We need the lid of a tap-off box, 10,000 a year. Datum: middle of the lid's top, y rearward, z up.

The box is 202 x 226, with its side walls ending at z = -8. A 9 mm foam strip under the lid should be squeezed there by about 2.5. The lid turns on two pins with 4 mm tails, riveted flush into it at y = 107, z = -53.5; their shoulders are at x = ±103.5. On each side of the box a cable gland, 60 over its corners, may stand at y = 71.5, z = -61.5, and the lid must swing 105 degrees past it.

A lock, 8 across with 7 mm flats, goes at y = -101. Studs: M4 at (13, -38), (39, -38) and (-58, -23), M5 at (-79, -38). The M5 stud takes the earth strap, since the lid carries live blades. A top panel has six 5.6 mm bosses at x = ±47, y = 0 and ±80, and covers a 72 x 46 opening at y = 26.5. The front rim takes a sealing wire. A spring pushes up with 120 N at (-27, -77.5).

At this volume a progressive tool pays, so the lid is cut and folded from one sheet of 1.5 mm S355, then powder-coated. The earth stud's thread and the seat round it are masked, as the strap's lug sits on a nut whose toothed washer must bear on bare steel.

It is 210 x 236. The inside clears the box's sides by 2.5 mm, or 0.9 at the rear corner tabs, and the underside stands 6.5 above the walls, as the foam needs. A rim 18.5 deep all round stiffens the top against the spring. The corners close with tabs behind the rim, each held by a 3 mm rivet.

At the rear, each side runs down as a leg to the hinge pin. The gland's centre is 36.4 mm from the pin and its radius is 30, which leaves 6.4. So the foot is rounded about the pin at radius 6, and the heel slopes at 30 degrees to keep clear as the lid swings.

The pin holes are countersunk from outside, so the riveted tails lie flush. The lock's hole has flats 7.2 apart, which stop it turning. A 3.8 mm hole in the front rim takes the wire.

The part in CadQuery (millimetres):

```python
"""Lid."""

import math
import cadquery as cq

RIVET_PLAY, PIN_PLAY = 0.1, 0.2
M4 = 4
M5 = 5
PITCH = 26
POLES = [k * PITCH for k in (-2, -1, 0, 1, 2)]  # PE, N, L1, L2, L3
BETWEEN = [x + PITCH / 2 for x in POLES[:-1]]
OUTLET_FIRST = 235
PORT_Y = -18
BOX_Y = 269
BOX_T = 1.5
PLUG_Y = OUTLET_FIRST - BOX_Y
LID_W, LID_L, LID_TOP, LID_RIM = 210, 236, 92, 18.5
PANEL_BOSS = 5.6
PANEL_SCREW = (47, 80)
LID_WINDOW = (72, 46)  # four modules to DIN 43880
LID_LEG_R, LID_LEG_HEEL = 6, 30  # the foot is round about its pin and the heel slopes, to swing past an M40 gland 60 over its corners
LID_RIVET = 3
LID_RIVET_X = 94
LID_RIVET_Y = 101
LID_RIVET_Z = -5.5
LID_TAB_H, LID_TAB_END, LID_TAB_GAP, LID_CORNER_GAP = 9, 5, 0.1, 0.2
WIRE_HOLE_D, WIRE_HOLE_Z, RIM_HOLE_D, RIM_HOLE_Y = 3.8, -12, 3, 76.5
HINGE_Y = 107
HINGE_Z = 38.5
HINGE_TAIL = 4
HINGE_SINK = 5.4
LOCK_Y = -101
LOCK_D = 8
LOCK_FLAT = 7
LOAD_Y = PORT_Y + 28
CRATE_Y = (PORT_Y + LOAD_Y) / 2
RAIL_Y = 26.5
LID_STUD = (-79, -38)
LID_LUG_TURN = math.radians(15)
CLAMP_AHEAD = 24
CLAMP_ASIDE = 9
LID_CLAMP = (
    LID_STUD[0] + CLAMP_AHEAD * math.cos(LID_LUG_TURN) - CLAMP_ASIDE * math.sin(LID_LUG_TURN),
    LID_STUD[1] + CLAMP_AHEAD * math.sin(LID_LUG_TURN) + CLAMP_ASIDE * math.cos(LID_LUG_TURN),
)


def across(y):
    """The x-z plane at y; it extrudes toward -y."""
    return cq.Workplane("XZ", origin=(0, y, 0))


def lean(height, draft):
    return height * math.tan(math.radians(draft))


def both_sides(x, y=0):
    return [(-x, y), (x, y)]


def corners(x, y):
    return both_sides(x, -y) + both_sides(x, y)


def outline(points):
    """A flat outline; a third number rounds that corner."""
    ends = [p[:2] for p in points]
    sketch = cq.Sketch().polygon([*ends, ends[0]])
    for p in points:
        if len(p) == 3:
            corner = cq.selectors.NearestToPointSelector((p[0], p[1], 0))
            sketch = sketch.vertices(corner).fillet(p[2]).reset()
    return sketch


def channel(half, t):
    """The section of the lid's sheet, bent down at both edges."""
    return outline([
        (half, -LID_RIM), (half, 0, 2 * t), (-half, 0, 2 * t), (-half, -LID_RIM),
        (t - half, -LID_RIM), (t - half, -t, t), (half - t, -t, t), (half - t, -LID_RIM),
    ])


PANEL_SCREWS = corners(*PANEL_SCREW) + both_sides(PANEL_SCREW[0])

t, x, y = BOX_T, LID_W / 2, LID_L / 2
pivot, inset = HINGE_Z - LID_TOP, t + LID_TAB_GAP
tab_top, tab_end, short = -2 * t, -2 * t - LID_TAB_H, t + LID_CORNER_GAP
relief = tab_end - t  # a slit under each corner tab
shin, toe = HINGE_Y - LID_LEG_R, pivot - lean(LID_LEG_R, 45 + LID_LEG_HEEL / 2)
side = [(3 * t - y, -2 * t), (3 * t - y, relief), (-y, relief), (-y, -LID_RIM), (shin, -LID_RIM, 4),
        (shin, toe, LID_LEG_R), (y - short, toe + lean(y - short - shin, LID_LEG_HEEL), 5), (y - short, -2 * t, 1)]
back = [(-x, -LID_RIM), (x, -LID_RIM), (x, relief), (x - 3 * t, relief),
        (x - 3 * t, -2 * t), (3 * t - x, -2 * t), (3 * t - x, relief), (-x, relief)]

# Top and rims
lid = cq.Workplane("XZ").placeSketch(channel(x, t)).extrude(y - 3 * t, both=True)
lid = lid.union(cq.Workplane("YZ").placeSketch(channel(y, t)).extrude(x - 3 * t, both=True))
front_plate = (
    across(t - y)
    .center(0, (-2 * t - LID_RIM) / 2)
    .rect(2 * (x - short), LID_RIM - 2 * t)
    .extrude(t)
    .edges("|Y")
    .fillet(1)
)
lid = lid.union(front_plate).union(across(y).polyline(back).close().extrude(t))

# Side with its hinge leg; the hole for the tail of the pin is countersunk from outside
flank = (
    cq.Workplane("YZ", origin=(x - t, 0, 0))
    .placeSketch(outline(side))
    .extrude(t)
    .copyWorkplane(cq.Workplane("YZ", origin=(x, HINGE_Y, pivot)))
    .cskHole(HINGE_TAIL, HINGE_SINK, 90)
)

# Corner tabs, riveted behind the rim
inner, outer = t - LID_TAB_GAP, 2 * t - LID_TAB_GAP
front_tab = [(LID_RIVET_X - LID_TAB_END, inset - y), (x, inset - y, outer), (x, 4 * t - y),
             (x - t, 4 * t - y), (x - t, inset + t - y, inner), (LID_RIVET_X - LID_TAB_END, inset + t - y)]
rear_tab = [(x - inset - t, LID_RIVET_Y - LID_TAB_END), (x - inset, LID_RIVET_Y - LID_TAB_END), (x - inset, y, outer),
            (x - 4 * t, y), (x - 4 * t, y - t), (x - inset - t, y - t, inner)]
for tab in (front_tab, rear_tab):
    flank = flank.union(
        cq.Workplane("XY", origin=(0, 0, tab_end)).placeSketch(outline(tab)).extrude(tab_top - tab_end)
    )
lid = lid.union(flank).union(flank.mirror("YZ"))

# Window and holes in the top
top_holes = (
    cq.Workplane("XY")
    .pushPoints([(0, RAIL_Y)])
    .rect(*LID_WINDOW)
    .extrude(-t)
    .edges("|Z")
    .fillet(1)
    .pushPoints(PANEL_SCREWS)
    .circle((PANEL_BOSS + 0.3) / 2)
    .extrude(-t)
    .pushPoints([LID_STUD])
    .circle(M5 / 2)
    .extrude(-t)
    .pushPoints([*[(u, PLUG_Y + CRATE_Y) for u in BETWEEN[2:]], LID_CLAMP])
    .circle(M4 / 2)
    .extrude(-t)
)
lock = (
    cq.Workplane("XY", origin=(0, LOCK_Y, 0))
    .circle((LOCK_D + PIN_PLAY) / 2)
    .extrude(-t)
    .intersect(cq.Workplane("XY", origin=(0, LOCK_Y, 0)).rect(LOCK_FLAT + PIN_PLAY, 2 * LOCK_D).extrude(-t))
)
lid = lid.cut(top_holes).cut(lock)

# Rivet and wire holes in the rim
front_holes = (
    across(3 * t - y)
    .pushPoints(both_sides(LID_RIVET_X, LID_RIVET_Z))
    .circle((LID_RIVET + RIVET_PLAY) / 2)
    .extrude(3 * t)
    .pushPoints([(0, WIRE_HOLE_Z)])
    .circle(WIRE_HOLE_D / 2)
    .extrude(3 * t)
)
side_holes = (
    cq.Workplane("YZ")
    .pushPoints([(LID_RIVET_Y, LID_RIVET_Z)])
    .circle((LID_RIVET + RIVET_PLAY) / 2)
    .extrude(x, both=True)
    .pushPoints([(RIM_HOLE_Y, WIRE_HOLE_Z)])
    .circle(RIM_HOLE_D / 2)
    .extrude(x, both=True)
)
lid = lid.cut(front_holes).cut(side_holes)

result = lid
```
